Output shaft of a sealed drive that tilts an underwater camera at 400 m; 120 a year.

Zero is the outer face of the drive's nose, positive outward:
- Camera cradle: 4 mm sheet against a face at +7, four M4 screws on a 21 mm circle, two of them 45° to either side of the stop dowel.
- Rotary seal: 14 mm bore, from −5 to 0.
- Two angular-contact bearings, 12 x 21 x 5, starting at −12 and −20. A retaining ring for a 12 mm shaft sits inboard of the second.
- Gearmotor tang: 4 mm thick, cut from an 8 mm shaft, ending at −23. The shaft may begin at −28.
- The nose's face has an arc groove at 16 mm radius, 4.2 wide and 3.5 deep. A standard 4 x 10 dowel carried by the shaft must run in it and end the swing.
- Four M3 cap screws on a 46 mm circle hold the nose. Their heads, 5.5 mm across, stand 3 mm out of its face.

The motor stalls at 5 N m. The sea pushes the shaft inward with 620 N. The outer end is wet.

Seal land, bearing seats and cradle face must run true to one axis, so this is a turned shaft. It is in 316, because the outer end lives in the sea.

Journals are 12.01 mm for a light press. The seal's land is 14 mm, and the step between them bears on the outer bearing, so the sea's 620 N goes straight into it. An 11.5 mm groove takes the retaining ring.

The outer end is a hub, 39 mm across and 6 mm thick. It clears the nose by 1 mm and the heads of the nose's screws by 0.75 mm, and has four M4 threads. The dowel is pressed into it at 16 mm radius and stands out 4 mm, which puts 3 mm in the groove. At stall it takes 5,000 / 16 = 310 N, or 25 MPa in shear.

The inner end has a milled pocket, 9 x 4.05 mm and 5.5 deep, whose 1.1 mm corners clear the tang. With 5 mm engaged, stall torque presses its flanks at about 130 MPa, under the steel's yield.

The part in build123d (millimetres):

```python
"""Tilt shaft. z runs outward along its axis; the outer face of the drive's nose, the brief's zero, lies at z = 112."""

from build123d import *

PRESS = 0.01
SPIGOT_L = 9
CRADLE_PCD = 21
CRADLE_HUB = (39, 6)
STOP_R = 16
STOP_PIN = (4, 10)
TILT_L = 92
TANG = (8, 4, 5.5)
DRIVE_POCKET = (9, TANG[1] + 0.05, 1.1)  # length, width, corner radius
SMALL_STACK = dict(bearing=(12, 21, 5), seal=(14, 24, 5), backing=(17, 24, 1.5), first=8, between=3, length=28, clip=(11.5, 1))  # 71801
TILT_NOSE = TILT_L - SPIGOT_L + 1
CRADLE_Z = TILT_NOSE + SMALL_STACK["length"] + 1 + CRADLE_HUB[1]


def circle(pcd, count, z, start=0):
    return [Rot(0, 0, start + 360 * k / count) * Pos(pcd / 2, 0, z) for k in range(count)]


def rod(d, top, bottom):
    return Solid.make_cylinder(d / 2, top - bottom, Plane.XY.offset(bottom))


class PlainHole(BasePartObject):
    """A hole that runs down from its place."""

    def __init__(self, d, depth):
        super().__init__(rod(d, 0, -depth), mode=Mode.SUBTRACT)


def half_section(*corners):
    """The half section of a turned piece through corners (diameter, z) or (diameter, z, chamfer)."""
    points = [Vector(c[0] / 2, 0, c[1]) for c in corners]
    outline = []
    for k, (corner, point) in enumerate(zip(corners, points)):
        neighbours = (points[k - 1], points[(k + 1) % len(points)])
        outline += [point + (n - point).normalized() * corner[2] for n in neighbours] if len(corner) > 2 else [point]
    return Face(Wire.make_polygon(outline))


def stations(stack, start):
    """Where a cartridge's two bearings and its seal's backing ring begin."""
    first = start + stack["first"]
    return first, first + stack["bearing"][2] + stack["between"], start + stack["length"] - stack["seal"][2] - stack["backing"][2]


def journal(stack, start):
    """The corners of a shaft in its cartridge, from the retaining ring to the seal's land."""
    (bore, _, width), (root, clip) = stack["bearing"], stack["clip"]
    first, second, _ = stations(stack, start)
    d = bore + PRESS
    return (d, first - clip - 0.1), (root, first - clip - 0.1), (root, first), (d, first), (d, second + width), (stack["seal"][0], second + width, 0.3)


class DrivePocket(BasePartObject):
    """The pocket in a shaft's end that takes the gearmotor's tang."""

    def __init__(self):
        outline = Face.make_rect(*DRIVE_POCKET[:2])
        super().__init__(Solid.extrude(outline.fillet_2d(DRIVE_POCKET[2], outline.vertices()), (0, 0, TANG[2])), mode=Mode.SUBTRACT)


hub, d = CRADLE_Z - CRADLE_HUB[1], SMALL_STACK["bearing"][0] + PRESS
with BuildPart() as shaft:
    revolve(half_section((0, TILT_NOSE), (d, TILT_NOSE, 0.5), *journal(SMALL_STACK, TILT_NOSE), (SMALL_STACK["seal"][0], hub), (CRADLE_HUB[0], hub, 0.4),
                         (CRADLE_HUB[0], CRADLE_Z, 0.4), (0, CRADLE_Z)), Axis.Z)
    with Locations((0, 0, TILT_NOSE)):
        DrivePocket()
    with Locations(circle(CRADLE_PCD, 4, CRADLE_Z, 45)):
        PlainHole(4, CRADLE_HUB[1])
    with Locations((STOP_R, 0, CRADLE_Z)):
        PlainHole(STOP_PIN[0] - PRESS, CRADLE_HUB[1])

result = shaft.part
```
